A nose retract for a 3 kg model aircraft hangs in an opening of the airframe. This part carries its case there. Positions are in millimetres, x from the centreline and y along the case.

- Airframe: 3 mm countersunk screws at x ±17.75, y 3.7 and 36.7. The opening's edges are at x ±13.5. Heads must not stand proud.
- Case: flat top, 20 wide, y 5 to 40, with pilots for 2 x 8 countersunk screws (head 3.8) at x ±9.4, y 10 and x ±5.9, y 33.2. Bosses round the front pilots reach x ±12.
- A trunnion 13 wide swings up through the part. Its rear face stops against the case at y 26.5, and the folded leg lies forward of it, past the front edge.
- Steering gear sweeps outside radius 32.1 about x 0, y 21.8.
- Landing: 90 N into the airframe and 3.1 N m about the x direction.
- Dust and wet grass. 20,000 a year.

The case hangs from this plate, so a landing pulls on the plate screws. The moment gives 3.1 N m / 23.2 mm = 134 N per pair, and with its share of the 90 N the worst screw sees about 89 N. The plate's bending has to be proved in a landing test.

PA6-GF30 doesn't rust, and a two-plate mould forms the outline and all eight countersunk holes without slides.

- Thickness is 2 mm. The airframe screw's cone is 1.55 mm deep and starts 0.2 mm below the face, which leaves 0.25 mm under it.
- The outline is 44 x 41 mm with 3.5 mm corners, 2.4 mm inside the steering gear's path.
- The notch is 13.8 mm wide, 0.4 mm clear of the trunnion on each side. It is open to the front for the leg and ends at y 26.8, which leaves 0.3 mm of clearance behind the trunnion. A notch that ended at y 26.5 would leave none: a plate that sat 0.1 mm forward would stop the leg before the case does, short of fully down.
- Edges have 1 degree of draft from the underside.

CAD program (CadQuery, mm):

```python
"""Mounting plate."""

import math
import cadquery as cq

DRAFT = 1  # on the outline and the notch; the short holes are straight
PLATE_W, PLATE_L, PLATE_T, PLATE_R, PLATE_Y = 44, 41, 2, 3.5, 20.2
MOUNT_X, MOUNT_Y, MOUNT_D, MOUNT_SINK, MOUNT_RECESS = 35.5, 33, 3.3, 6.4, 0.2  # for 3 mm countersunk airframe screws
NOTCH_W, NOTCH_BACK = 13.8, 26.8  # 0.3 behind the trunnion, which the case stops at y 26.5
PLATE_SCREWS = [(9.4, 10), (5.9, 33.2)]  # x and y on the right side
PLATE_SCREW_D = 2
PLATE_SCREW_HEAD = 3.8
PLATE_SCREW_SUNK = 0.1

outline = cq.Sketch().rect(PLATE_W, PLATE_L).vertices().fillet(PLATE_R)
plate = cq.Workplane("XY", origin=(0, PLATE_Y, 0)).placeSketch(outline).extrude(PLATE_T, taper=DRAFT)

# the notch is widest at the top face and narrows downwards
flare = PLATE_T * math.tan(math.radians(DRAFT))
notch = (
    cq.Workplane("XY", origin=(0, NOTCH_BACK + flare - PLATE_L / 2, PLATE_T))
    .rect(NOTCH_W + 2 * flare, PLATE_L)
    .extrude(-PLATE_T, taper=DRAFT)
)
plate = plate.cut(notch)

plate = (
    plate.copyWorkplane(cq.Workplane("XY", origin=(0, PLATE_Y, PLATE_T)))
    .rarray(MOUNT_X, MOUNT_Y, 2, 2)
    .circle(MOUNT_SINK / 2)
    .cutBlind(-MOUNT_RECESS)
    .copyWorkplane(cq.Workplane("XY", origin=(0, PLATE_Y, PLATE_T - MOUNT_RECESS)))
    .rarray(MOUNT_X, MOUNT_Y, 2, 2)
    .cskHole(MOUNT_D, MOUNT_SINK, 90)
    .copyWorkplane(cq.Workplane("XY", origin=(0, 0, PLATE_T)))
    .pushPoints([(side * x, y) for x, y in PLATE_SCREWS for side in (1, -1)])
    .cskHole(PLATE_SCREW_D + 0.2, PLATE_SCREW_HEAD + 2 * (PLATE_SCREW_SUNK + 0.2), 90)
)

result = plate
```
